Four rubber flaps hang side by side from the end of a mower's discharge chute and turn stones to the ground. Each flap needs something under it that holds its upper edge to the chute's roof, so the rubber doesn't tear out at its screws.

- Flap: 4 mm rubber, 132 mm wide, with two 6.6 mm holes 88 mm apart, 12 mm below its upper edge
- Roof: 3 mm steel with the same holes, 12 mm from its end
- Next flap: 3 mm away at each side; the two outer flaps have the chute's side wall on one side instead, 3.5 mm away
- Cuttings and stones strike it from below; it is always wet
- Flaps are wear parts and get changed in the field
- 600 a year

The screws' heads lie on the roof and their nuts below the flap. Two nuts alone would pull through the rubber, so a flat strip spreads their force over the flap's whole width. It is 132 × 24 mm, as wide as the flap, and reaches from the flap's upper edge to the end of the roof. Below that line the rubber bends freely. The corners are rounded by 4 mm so they don't cut into it.

The strip is laser-cut from 3 mm S235. The screws stand 88 mm apart, and a thin sheet would bow between them and let the middle of the flap slip. The rubber bends over the strip's lower edge, so after cutting all edges are brushed to a break of 0.2 to 0.5 mm, which isn't drawn. Zinc plating follows, so the edges are covered too. The two 6.6 mm holes take M6 screws. The strip is symmetrical and can't be fitted the wrong way round.

The model, in CadQuery:

```python
"""Rear strip."""

import cadquery as cq

T3 = 3.04
CLEAR = {3: 3.4, 4: 4.5, 5: 5.5, 6: 6.6, 8: 9, 10: 11, 12: 13.5}
SIDES = (-1, 1)
STRIP_W = 24
REAR_FLAP = (132, 110)
REAR_SCREWS_X = [s * REAR_FLAP[0] / 3 for s in SIDES]


def strip(t, screws, length):
    """A clamp strip, with the row of screws on y = 0."""
    holes = cq.Workplane("XY").pushPoints([(x, 0) for x in screws]).circle(CLEAR[6] / 2).extrude(t)
    return cq.Workplane("XY").rect(length, STRIP_W).extrude(t).edges("|Z").fillet(4).cut(holes)


result = strip(T3, REAR_SCREWS_X, REAR_FLAP[0])
```
